A robot arm stands on a cart's steel deck, and this piece joins the two. Datum: the deck's surface under the arm's axis; x along the cart, y across.

1. Above: the arm's round base, 190 mm across. Four M8 screws come down on a 170 mm circle at 45° to x, and reach 19 mm below the base's face. Two 8 mm dowels sit on the same circle, on the x axis.
2. Below: four M10 bolts come up through the deck at x ±60, y ±68, and end 28 mm above it.
3. The arm's face is to be 60 to 80 mm above the deck.
4. Loads: 500 N of weight, 1000 N m of tilting at the deck and 430 N m of twist at peak.
5. No spanner can be held inside once it stands on the deck.
6. Room: 250 by 250 mm. Coolant drips on it. 150 are needed a year.

Tilting sets the joint. It is worst straight toward one bolt, 91 mm from the axis: 1000/(2 × 0.091) = 5.5 kN, which M10 carries easily. A solid block would do, but at 150 a year a folded channel needs only a laser and a press brake.

I use 6 mm mild steel, painted. The channel is 203 mm long and 200 mm wide, with its closed side up as the arm's seat. Its feet turn inward by 52 mm, so the bolts stay under the arm and nothing sticks out to catch chips.

At 69 mm high, the M8 screws end 50 mm above the deck and the bolts 28 mm, so 22 mm remain between them. Since no spanner fits inside, every thread is a weld nut. The holes, 10.5 and 12.5 mm, fit the nuts' collars, which centre them. The dowel holes are reamed to 8 mm. Short slots cross the bends.

CAD program (FreeCAD, mm):

```python
"""Pedestal."""

import math
import FreeCAD as App
import Part
from FreeCAD import Vector

WELD_NUT = {5: (9, 4, 7, 0.7), 8: (14, 6.5, 10.5, 0.9), 10: (17, 8, 12.5, 1.15)}  # DIN 929: across flats, height, the hole for its collar, the collar's height
PEDESTAL_L = 203
PEDESTAL_W = 200
PEDESTAL_H = 69
PEDESTAL_T = 6
PEDESTAL_R = 8
PEDESTAL_FLANGE = 52
PEDESTAL_BOLTS = (60, 68)
PEDESTAL_RELIEFS = [(60, 12), (83, 8)]  # from the middle, width
BASE_BOLT_R = 85
BASE_DOWEL = (8, 20)


def circle(d, z, count, start):
    """Places on a bolt circle."""
    angles = [math.radians(start + 360 * k / count) for k in range(count)]
    return [Vector(d / 2 * math.cos(a), d / 2 * math.sin(a), z) for a in angles]


def four(x, y):
    return [(i * x, j * y) for i in (-1, 1) for j in (-1, 1)]


def folded(points, t, r, length):
    """A folded sheet along x, from the sharp corners of its section."""
    corners = [Vector(-length / 2, y, z) for y, z in points]
    sheet = Part.Face(Part.makePolygon(corners + corners[:1])).extrude(Vector(length, 0, 0))
    for side, radius in [(PEDESTAL_W / 2, r + t), (PEDESTAL_W / 2 - t, r)]:
        bends = [e for e in sheet.Edges if e.BoundBox.XLength > length / 2 and abs(abs(e.CenterOfMass.y) - side) < 0.01]
        sheet = sheet.makeFillet(radius, bends)
    return sheet


PEDESTAL_SIDE = PEDESTAL_W / 2 - PEDESTAL_T  # inner face of a side
PEDESTAL_LIP = PEDESTAL_W / 2 - PEDESTAL_FLANGE  # free edge of a flange
PEDESTAL_SECTION = [
    (PEDESTAL_LIP, 0),
    (PEDESTAL_W / 2, 0),
    (PEDESTAL_W / 2, PEDESTAL_H),
    (-PEDESTAL_W / 2, PEDESTAL_H),
    (-PEDESTAL_W / 2, 0),
    (-PEDESTAL_LIP, 0),
    (-PEDESTAL_LIP, PEDESTAL_T),
    (-PEDESTAL_SIDE, PEDESTAL_T),
    (-PEDESTAL_SIDE, PEDESTAL_H - PEDESTAL_T),
    (PEDESTAL_SIDE, PEDESTAL_H - PEDESTAL_T),
    (PEDESTAL_SIDE, PEDESTAL_T),
    (PEDESTAL_LIP, PEDESTAL_T),
]
RELIEF = PEDESTAL_T + PEDESTAL_R + 1  # how far a relief reaches from the corner


def pedestal_holes():
    top = PEDESTAL_H - PEDESTAL_T
    patterns = [
        (WELD_NUT[8][2], circle(2 * BASE_BOLT_R, top, 4, 45)),
        (BASE_DOWEL[0], circle(2 * BASE_BOLT_R, top, 2, 0)),
        (WELD_NUT[10][2], [Vector(x, y, 0) for x, y in four(*PEDESTAL_BOLTS)]),
    ]
    return [Part.makeCylinder(d / 2, PEDESTAL_T, place) for d, places in patterns for place in places]


def make_pedestal():
    part = folded(PEDESTAL_SECTION, PEDESTAL_T, PEDESTAL_R, PEDESTAL_L)
    reliefs = []
    for (x, width), z in [(PEDESTAL_RELIEFS[0], 0), *((relief, PEDESTAL_H) for relief in PEDESTAL_RELIEFS)]:
        for a, b in four(x, PEDESTAL_W / 2):
            reliefs.append(Part.makeBox(width, 2 * RELIEF, 2 * RELIEF, Vector(a - width / 2, b - RELIEF, z - RELIEF)))
    return part.cut(reliefs).cut(pedestal_holes()).removeSplitter()


result = make_pedestal()
Part.show(result)
```
